Cap for the air valve of a bicycle rear shock. The rider takes it off by hand, in the cold or with gloves, each time the shock is pumped.

- Valve stem: thread 8V1 (7.7 mm x 32 per inch). Measured from the top of the stem's 11.5 mm flange, the thread runs from 1.3 to 9.5 mm and the stem ends at 11 mm.
- An O-ring 5 x 1 lies between the stem's end and the cap, to keep water and grit out of the valve. Squeeze it by about a quarter.
- The cap must not touch the flange before the O-ring is squeezed.
- Its colour should match an anodised aluminium control next to it.
- Room: 15 mm across, 20 mm above the flange.
- 20,000 a year.

A moulded plastic cap would do the sealing, but it wouldn't match the anodised control beside it. So this one is 6061, turned from bar, knurled and anodised red.

The hole is 10.25 mm deep. When the cap's floor stands 0.75 mm above the stem's end, the 1 mm O-ring is squeezed by a quarter, and the rim is still 1.5 mm clear of the flange. So the ring always seats first.

Outside it is 11 mm across, about as wide as the flange, with 40 straight teeth 0.3 mm deep for cold or gloved fingers. Both ends are reduced below the teeth, so the knurl has no sharp ends. The length of 12 mm leaves 1.75 mm of end wall, closed by a shallow cone.

The model, in OpenSCAD:

```openscad
// Valve cap. Origin in the middle of its open rim, X toward the closed end; on the stem, the rim is 1.5 mm above the flange.

$fn = 96;

TYRE_THREAD = [7.7, 0.794];
CAP_D = 11;
CAP_DEPTH = 10.25;
CAP_L = 12;
CAP_OUTSIDE = [[0, CAP_D - 0.8], [0.5, CAP_D + 0.2], [CAP_L - 1.4, CAP_D + 0.2], [CAP_L - 0.9, CAP_D - 0.8], [CAP_L, 3], [CAP_L, 0]];
KNURL_TEETH = 40;
KNURL_DEPTH = 0.3;
KNURL = [
    for (k = [0 : 2 * KNURL_TEETH - 1])
        (CAP_D / 2 - k % 2 * KNURL_DEPTH) * [cos(180 * k / KNURL_TEETH), sin(180 * k / KNURL_TEETH)]
];
eps = 0.01;

module knurl() {
    linear_extrude(CAP_L)
        polygon(KNURL);
}

module cap() {
    rotate([90, 0, 90])
        difference() {
            intersection() {
                rotate_extrude()
                    polygon([[0, 0], for (p = CAP_OUTSIDE) [p[1] / 2, p[0]]]);
                knurl();
            }
            translate([0, 0, -eps])
                cylinder(d = TYRE_THREAD[0], h = CAP_DEPTH + eps);
        }
}

cap();
```
